Two gas lines leave the lid of a vacuum furnace, and each needs an upright tube from the lid to a horizontal arm. That makes 120 a year.

Take the lid's top face as datum. The tube stands in a seat 12.2 mm in diameter and 21 mm deep, whose floor has a gas opening, 6 mm across on one line and 2.5 mm on the other. The arm's centreline is 88.4 mm above the face. It leaves at a right angle, is 12 mm outside to suit the valves, and is welded to the upright.

The lines see high vacuum, or argon at about 5 l/min, and must be clean inside. On one of them the valve's handle is up to 193 mm out from the upright, and an operator may lean on it with 100 N. The lid is water-cooled 304 stainless.

The operator's hand sizes this tube, not the gas. Leaning on the handle bends the upright with 100 × 193 = 19,300 N·mm. A 12 mm tube with a 1 mm wall would see 220 MPa, about the yield of 304. With a 3 mm wall the section modulus is 159 mm³ and the stress 121 MPa. The 6 mm bore that remains matches the wider opening in the lid and is ample for 5 l/min.

I take 304 to match the lid for welding. The tube is plain stock, sawn square at the foot and at 45° at the top, then deburred. Bending one tube instead would need a die for this size; two saw cuts need none.

From foot to the mitre's centre it measures 21 + 88.4 = 109.4 mm. The mitre makes a square corner with an arm of the same tube, and the deep seat holds the foot upright for welding.

The part in build123d (millimetres):

```python
"""Riser. z = 0 at the mitre's centre, on the arm's centreline; the lid's top face lies at z = -88.4 and the foot at z = -109.4. The arm leaves toward -x."""

from build123d import *

GASKET_Z, FLANGE_GAP = 1034, 0.2
CF_T = 24.5
LID_Z = GASKET_Z + FLANGE_GAP / 2
LID_TOP = LID_Z + CF_T
STUB_SEAT = 21
STUB_Z = LID_TOP - STUB_SEAT
GAS_Z, GAS_D, GAS_BORE = 1147, 12, 6  # the wall bears a hand on the outlet valve
RISER_L = GAS_Z - STUB_Z
CUT = Mode.SUBTRACT


def ring(outside, bore, plane=Plane.XY):
    with BuildSketch(plane) as section:
        Circle(outside / 2)
        Circle(bore / 2, mode=CUT)
    return section.sketch


length = RISER_L

with BuildPart() as tube:
    extrude(ring(GAS_D, GAS_BORE, Plane.XY.offset(-length)), length + GAS_D)
    split(bisect_by=Plane((0, 0, 0), z_dir=(1, 0, -1)))

result = tube.part
```
